Two inductive switches guard the ends of a carriage's 1,100 mm stroke. They sense steel up to 4 mm away, and one flag on the carriage trips both. 500 a year.

Measure y outward from the side face of the carriage's lid, x from the carriage's centre, z from the axis's mounting face. Two M2.5 lid screws at x ±20, z = 69 hold the flag; the lid is free up to z = 74.5. Two grease nipples at x ±9, z = 67.5, 8.1 across corners, stand 1.75 out of the lid and must stay reachable.

The switches' faces lie at y = 5.85, from z = 30 to 42. Their sensing centres stand 27 beyond the carriage's centre at each end of the stroke, and they must trip 2 past it. The carriage can run on 14 past the stroke, and the switch must stay tripped all that way. Dusty workshop air; nothing may rub.

The trip point sets the length: 27 - 2 = 25 each side of the centre, so the flag is 50 long. When the carriage overruns by 14, the flag's edge is only 12 past the sensing centre, so the switch stays covered.

It has to be steel for the switches to see it. I use 1.5 mm DC01, laser-cut, bent to a Z, tumbled and zinc plated. The flange lies on the lid, the step is at z = 50, and the blade runs down to z = 26, 4 below the switches. Its inner face is at y = 7.85, which leaves a 2 mm gap: half the sensing range, and enough not to rub.

The flange has two 3.1 holes for the lid screws and two 9 mm holes round the grease nipples. All four are far from the bends, so they are cut with the blank and need no second operation.

The model, in CadQuery:

```python
"""Limit flag. Its blade covers a limit switch through the whole overrun; two holes clear the grease nipples"""

import cadquery as cq

WIDTH = 140
SIDE = WIDTH / 2
BLOCK_X = 33
BLOCK_PORT = 24
LID_T = 1
LID_PLAY = 0.25
LID_Y = SIDE + LID_PLAY + LID_T
LID_SCREW_X = 20
LID_SCREW_Z = 69
GREASE_X = BLOCK_X - BLOCK_PORT
GREASE_Z = 67.5
FLAG_T = 1.5
FLAG_R = 1
FLAG_BLADE_L = 50
FLAG_TOP = 74.5
LIMIT_T = 7.1
LIMIT_GAP = 2
LIMIT_FLAG_STEP_Z, LIMIT_FLAG_Z, LIMIT_BLADE_Y = 50, 26, SIDE + LIMIT_T + LIMIT_GAP
BOTH = (1, -1)
LID_HOLE_D = 3.1
NIPPLE_HOLE_D = 9


def joggle(out, step_z, low):
    """A flag's bent plate: down the lid from y = 0, out toward -y at step_z, and on down to `low` with its outer face at `out`."""
    t = FLAG_T
    plate = (
        cq.Workplane("YZ")
        .polyline([(0, FLAG_TOP), (-t, FLAG_TOP), (-t, step_z), (out, step_z), (out, low), (out + t, low), (out + t, step_z - t), (0, step_z - t)])
        .close()
        .extrude(FLAG_BLADE_L / 2, both=True)
    )
    for y, z, radius in ((-t, step_z, FLAG_R), (out + t, step_z - t, FLAG_R), (out, step_z, FLAG_R + t), (0, step_z - t, FLAG_R + t)):
        plate = plate.edges(cq.selectors.NearestToPointSelector((0, y, z))).fillet(radius)
    return plate


holes = (
    cq.Workplane("XZ")
    .pushPoints([(s * LID_SCREW_X, LID_SCREW_Z) for s in BOTH])
    .circle(LID_HOLE_D / 2)
    .extrude(FLAG_T)
    .pushPoints([(s * GREASE_X, GREASE_Z) for s in BOTH])
    .circle(NIPPLE_HOLE_D / 2)
    .extrude(FLAG_T)
)

result = joggle(LID_Y - LIMIT_BLADE_Y - FLAG_T, LIMIT_FLAG_STEP_Z, LIMIT_FLAG_Z).cut(holes)
```
